- This ring holds the glass of a lamp on the outside of a mine robot and takes the knocks for it.
- Datum: the front face of the sheet that it bears on, and the lamp's axis.
- Glass: toughened, 36 mm across, 3 mm thick.
- Behind the glass lies an O-ring, 33.5 mm bore and 1.5 mm cord, which wants a gap of 1.2 mm to the sheet.
- Four M3 x 12 cap screws on a 46 mm circle pass through ring and sheet into a body behind. They need at least 5 mm of thread there; the sheet is up to 3 mm thick.
- The LED's face lies between 0.2 mm behind the datum and 0.8 mm ahead of it. Its light should spread at least 55° to each side.
- Wet grit, stone knocks, washing with a hose.
- Needed: 36 a year, three to a robot.

The glass has to be trapped without being squeezed by the screws. The ring therefore bears on the sheet itself, and its 36.5 mm recess is 4.2 mm deep: 3 for the glass and 1.2 for the seal. The O-ring, not the screws, sets the force on the glass.

A front lip 2.8 mm thick overlaps the glass by 4.5 mm all round. Its 27 mm opening is chamfered by 1.5 mm, so light from the LED's middle still leaves at 64° with the LED in its deepest place.

At 7 mm thick, the ring sinks the screw heads 3.2 mm, where stones miss them. That leaves 3.8 mm under each head, and the M3 x 12 screws reach 5.2 mm past a 3 mm sheet. The outside is 58 mm, with a 2 mm chamfer to shed knocks.

Every surface but the screw holes is round, so it is turned from 6061 bar, drilled and anodised.

CAD program (FreeCAD, mm):

```python
"""Lamp bezel."""

import math

import FreeCAD as App
import Part
from FreeCAD import Vector

BEZEL_D, BEZEL_T, BEZEL_WINDOW, LAMP_PCD = 58, 7, 27, 46
LENS_D = 36
LENS_T = 3
CLEARANCE = {2.5: 2.9, 3: 3.4, 4: 4.5, 5: 5.5, 6: 6.6, 8: 9, 10: 11}
COUNTERBORE = {2.5: 5, 3: 6, 4: 7.5, 5: 9, 6: 11, 8: 14}


def bolt_circle(d, count, z, start=0):
    angles = [math.radians(start + 360 * k / count) for k in range(count)]
    return [Vector(d / 2 * math.cos(a), d / 2 * math.sin(a), z) for a in angles]


def turn(profile):
    """Revolves a profile of (radius, z) about the Z axis."""
    points = [Vector(r, 0, z) for r, z in profile]
    face = Part.Face(Part.makePolygon(points + points[:1]))
    return face.revolve(Vector(0, 0, 0), Vector(0, 0, 1), 360)


LENS_Z = 1.2


def lamp_bezel_profile():
    top = LENS_Z + LENS_T
    lens_r = (LENS_D + 0.5) / 2
    outer_r = BEZEL_D / 2
    window_r = BEZEL_WINDOW / 2
    return [
        (lens_r, 0.3), (lens_r + 0.3, 0),
        (outer_r, 0),
        (outer_r, BEZEL_T - 2), (outer_r - 2, BEZEL_T),
        (window_r + 1.5, BEZEL_T), (window_r, BEZEL_T - 1.5),
        (window_r, top),
        (lens_r, top),
    ]


LAMP_SCREWS = bolt_circle(LAMP_PCD, 4, BEZEL_T, start=45)


def lamp_bezel_holes():
    down = Vector(0, 0, -1)
    holes = []
    for place in LAMP_SCREWS:
        holes.append(Part.makeCylinder(CLEARANCE[3] / 2, BEZEL_T, place, down))
        holes.append(Part.makeCylinder(COUNTERBORE[3] / 2, 3.2, place, down))
    return holes


bezel = turn(lamp_bezel_profile())
for hole in lamp_bezel_holes():
    bezel = bezel.cut(hole)

result = bezel.removeSplitter()
Part.show(result)
```
